Between the two ball bearings of a drone motor, a spacer keeps the inner rings 31 mm apart, face to face, and turns with them at up to 4,000 rpm. The rings have a 25 mm bore with 0.6 corners and are 32 outside; the shaft through them measures up to 25.01, and the fixed tube around them is 42 inside. Screws at the shaft's end clamp the whole row with 7.5 kN. It runs behind sealed bearings, and 500 are wanted a year.

The clamp force passes through the spacer's end faces, so they must be square and must not creep. Steel C45, turned from tube and faced to length, does this; blackening protects it.

The outside is 31 mm, 1 less than the rings, so it presses on the inner rings alone and stays clear of the bearings' seals. The bore of 25.2 slips over the shaft with about 0.2 to spare, which leaves the centring to the bearings.

Edges are broken by 0.3. Contact then runs from 26.2, where the ring's corner ends, to 30.4 across: 187 mm². The 7.5 kN gives 40 MPa, low for this steel.

CAD program (build123d, mm):

```python
"""Bearing spacer."""

from build123d import *

EDGE_BREAK = 0.3
BEARING_W = 12
LOWER_BEARING_Z, UPPER_BEARING_Z = 8, 51
NOSE_D = 31
SPACER_BORE, SPACER_L = 25.2, UPPER_BEARING_Z - LOWER_BEARING_Z - BEARING_W
UP = (Align.CENTER, Align.CENTER, Align.MIN)

with BuildPart() as spacer:
    Cylinder(NOSE_D / 2, SPACER_L, align=UP)
    Cylinder(SPACER_BORE / 2, SPACER_L, align=UP, mode=Mode.SUBTRACT)
    chamfer(spacer.edges().filter_by(GeomType.CIRCLE), EDGE_BREAK)

result = spacer.part
```
